A 44 mm servo motor is bolted to its machine by this front cover, which also carries the fixed shaft bearing. Z = 0 is the mounting face, positive into the motor.

Requirements:
- Machine side: centring boss 22 h8, 2 mm high; four M3 threads on a 32 mm circle, on the diagonals, for screws entering 5 mm. Nothing else may stand past Z 0.
- Bearing 6 x 19 x 6 mm from Z 1 to Z 7, held both ways; a DIN 472 19 x 1 circlip backs it. It takes 118 N radially, 66 N outward and 40 N inward.
- A 10 mm ring turns with the shaft from Z -2 to Z 1 and must run in a narrow gap against dust.
- Housing: end face at Z 6, bore 40 mm, four M3 threads on a 46 mm circle on the diagonals. Its outline is twelve-sided, 44 mm across flats.
- The winding begins at Z 10.6.
- 20,000 a year.

Boss, bearing seat and spigot must share one axis, while the rest is only a stiff plate. Die-cast zinc gives the plate, its ribs and its corner notches in one shot, and 0.3 mm of stock is left where turning sets the fits.

The bearing stops on a shoulder at Z 1, in a 19.02 mm seat that leaves room for a bond. A 20 mm groove at Z 7 takes the circlip. The 11 mm boss hole leaves 0.5 mm round the turning ring.

Corner notches 4 mm deep put the 3 mm screw heads 1 mm below the mounting face, on 2 mm of metal. The mounting threads are blind, tapped 6 mm deep in their own bosses, so dust and long screws stay out of the winding. A relief groove round the boss lets the machine's plate seat flat.

Between hub and spigot the casting is cored out to a 2.5 mm wall with four ribs. The spigot ends at Z 9.2, clear of the winding.

The part in CadQuery (millimetres):

```python
"""Front shield."""

import math
import cadquery as cq

WIDTH = 44
FLAT, FACET_ANGLE, CORNER_R = 20, 18, 3
SHIELD_T = 6
SCREW_PCD = 46
SCREW_HOLE = 3.4
NOTCH_DEPTH, NOTCH_R, NOTCH_BLEND = 4, 3.4, 0.8
EDGE_R = 0.5
LEAD_IN = 0.3
BOSS_D, BOSS_H, BOSS_HOLE = 21.98, 2, 11  # centring boss 22 h8
RELIEF_W, RELIEF_DEPTH = 1.5, 0.5
MOUNT_PCD, MOUNT_ANGLES, MOUNT_SINK = 32, (45, 135, 225, 315), 3.4  # four M3
MOUNT_TAP, MOUNT_DRILL, MOUNT_BOSS_D = 6, 7, 6  # blind
SPIGOT_D, SPIGOT_H = 39.96, 3.2
SHIELD_WALL, HUB_D, POCKET_D, RIB_W, POCKET_R = 2.5, 24, 35.5, 3.4, 1
STOCK, DRAFT_OUT, DRAFT_IN = 0.3, 1.5, 3  # of the casting
HUB_TOP = SHIELD_T + SPIGOT_H
BEARING_W = 6
SEAT_D = 19.02  # 19 H7, in which the front outer ring is bonded against its shoulder
FRONT_BEARING_Z = 1
CIRCLIP_GROOVE_D = 20
CIRCLIP_GROOVE_W = 1.1
SHOULDER_Z = FRONT_BEARING_Z + BEARING_W
QUARTERS = (0, 90, 180, 270)


def polar(r, angle, z=0):
    return (r * math.cos(math.radians(angle)), r * math.sin(math.radians(angle)), z)


def turn(angle, r=0):
    """A place at radius r, turned about the axis."""
    return cq.Location(polar(r, angle), (0, 0, 1), angle)


def round_solid(*points):
    """A round piece, through points (diameter, z) of half its section."""
    return cq.Workplane("XZ").polyline([(d / 2, z) for d, z in points]).close().revolve(360, (0, 0, 0), (0, 1, 0))


def widening(depth, angle):
    """How much a diameter changes over a drafted depth."""
    return 2 * depth * math.tan(math.radians(angle))


def profile(z):
    """The twelve-sided outline, the same as the housing's."""
    fall = math.tan(math.radians(FACET_ANGLE))
    corner = (WIDTH / 2 + fall * FLAT / 2) / (1 + fall)
    side = [(WIDTH / 2, -FLAT / 2), (WIDTH / 2, FLAT / 2), (corner, corner)]
    points = [polar(math.hypot(x, y), math.degrees(math.atan2(y, x)) + a, z) for a in QUARTERS for x, y in side]
    wire = cq.Wire.makePolygon(points, close=True)
    return wire.fillet2D(CORNER_R, [v for v in wire.Vertices() if abs(abs(v.X) - abs(v.Y)) < 0.01])


def shield_plate():
    """The notched plate, outer face on z = 0, with its spigot."""
    parting = SHIELD_T + STOCK
    notch_r = NOTCH_R + widening(NOTCH_DEPTH, DRAFT_IN) / 2
    wall, far = SCREW_PCD / 2 * math.cos(math.radians(45)) - notch_r, WIDTH / 2 + 2
    mouth = (
        cq.Sketch()
        .push([((wall + far) / 2, (wall + far) / 2)])
        .rect(far - wall, far - wall)
        .reset()
        .vertices("<X and <Y")
        .fillet(notch_r)
    )
    notch = (
        cq.Workplane("XY")
        .placeSketch(mouth)
        .extrude(NOTCH_DEPTH, taper=DRAFT_IN)
        .faces(">Z")
        .edges()
        .fillet(EDGE_R)
    )
    plate = (
        cq.Workplane("XY", origin=(0, 0, parting))
        .add(profile(parting))
        .toPending()
        .extrude(-parting, taper=DRAFT_OUT)
    )
    for angle in QUARTERS:
        plate = plate.cut(notch.rotate((0, 0, 0), (0, 0, 1), angle))

    def at_notch_mouth(edge):
        center = edge.Center()
        upright = NOTCH_DEPTH / 2 < edge.BoundingBox().zlen < NOTCH_DEPTH
        return upright and max(abs(center.x), abs(center.y)) > WIDTH / 2 - 2

    plate = plate.newObject([e for e in plate.edges().vals() if at_notch_mouth(e)]).fillet(NOTCH_BLEND)
    plate = plate.faces("<Z").edges().fillet(EDGE_R)

    screw_hole = round_solid(
        (0, NOTCH_DEPTH),
        (SCREW_HOLE, NOTCH_DEPTH),
        (SCREW_HOLE + widening(parting - NOTCH_DEPTH, DRAFT_IN), parting),
        (0, parting),
    )
    for angle in MOUNT_ANGLES:
        plate = plate.cut(screw_hole.translate(polar(SCREW_PCD / 2, angle)))

    stock = cq.Workplane("XY", origin=(0, 0, SHIELD_T)).rect(2 * WIDTH, 2 * WIDTH).extrude(SPIGOT_H)
    spigot = (
        cq.Workplane("XY", origin=(0, 0, SHIELD_T))
        .circle(SPIGOT_D / 2)
        .extrude(SPIGOT_H)
        .faces(">Z")
        .edges()
        .chamfer(EDGE_R)
    )
    return plate.cut(stock).union(spigot)


def pockets():
    """The cored pockets between hub and spigot."""
    mouths = (
        cq.Sketch()
        .push([turn(MOUNT_ANGLES[0])])
        .circle(POCKET_D / 2)
        .circle(HUB_D / 2, mode="s")
        .reset()
        .push([turn(a) for a in MOUNT_ANGLES[:2]])
        .rect(WIDTH, RIB_W, mode="s")
        .reset()
        .push([turn(a, MOUNT_PCD / 2) for a in MOUNT_ANGLES])
        .circle(MOUNT_BOSS_D / 2, mode="s")
        .reset()
        .vertices()
        .fillet(POCKET_R)
    )
    return (
        cq.Workplane("XY", origin=(0, 0, HUB_TOP))
        .placeSketch(mouths)
        .extrude(SHIELD_WALL - HUB_TOP, taper=DRAFT_IN)
        .faces("<Z")
        .edges()
        .fillet(EDGE_R)
    )


def mounting_hole(thread, pitch):
    """A countersunk, tapped hole from z = 0 inward, with the drill's point."""
    core = thread - pitch
    return round_solid(
        (0, 0),
        (MOUNT_SINK, 0),
        (thread, (MOUNT_SINK - thread) / 2),
        (thread, MOUNT_TAP),
        (core, MOUNT_TAP),
        (core, MOUNT_DRILL),
        (0, MOUNT_DRILL + core / 2 / math.tan(math.radians(70))),
    )


relief = BOSS_D + 2 * RELIEF_W
groove = cq.Workplane("XY").circle(relief / 2).extrude(RELIEF_DEPTH)
boss = (
    cq.Workplane("XY", origin=(0, 0, -BOSS_H))
    .circle(BOSS_D / 2)
    .extrude(BOSS_H + RELIEF_DEPTH)
    .faces("<Z")
    .edges()
    .chamfer(LEAD_IN)
)
bore = round_solid(
    (0, -2 * BOSS_H),
    (BOSS_HOLE, -2 * BOSS_H),
    (BOSS_HOLE, FRONT_BEARING_Z),
    (SEAT_D, FRONT_BEARING_Z),
    (SEAT_D, SHOULDER_Z),
    (CIRCLIP_GROOVE_D, SHOULDER_Z),
    (CIRCLIP_GROOVE_D, SHOULDER_Z + CIRCLIP_GROOVE_W),
    (SEAT_D, SHOULDER_Z + CIRCLIP_GROOVE_W),
    (SEAT_D, HUB_TOP - LEAD_IN),
    (SEAT_D + 2 * LEAD_IN, HUB_TOP),
    (0, HUB_TOP),
)

shield = shield_plate().cut(pockets()).cut(groove).union(boss).cut(bore)
for angle in MOUNT_ANGLES:
    shield = shield.cut(mounting_hole(3, 0.5).translate(polar(MOUNT_PCD / 2, angle)))

result = shield
```
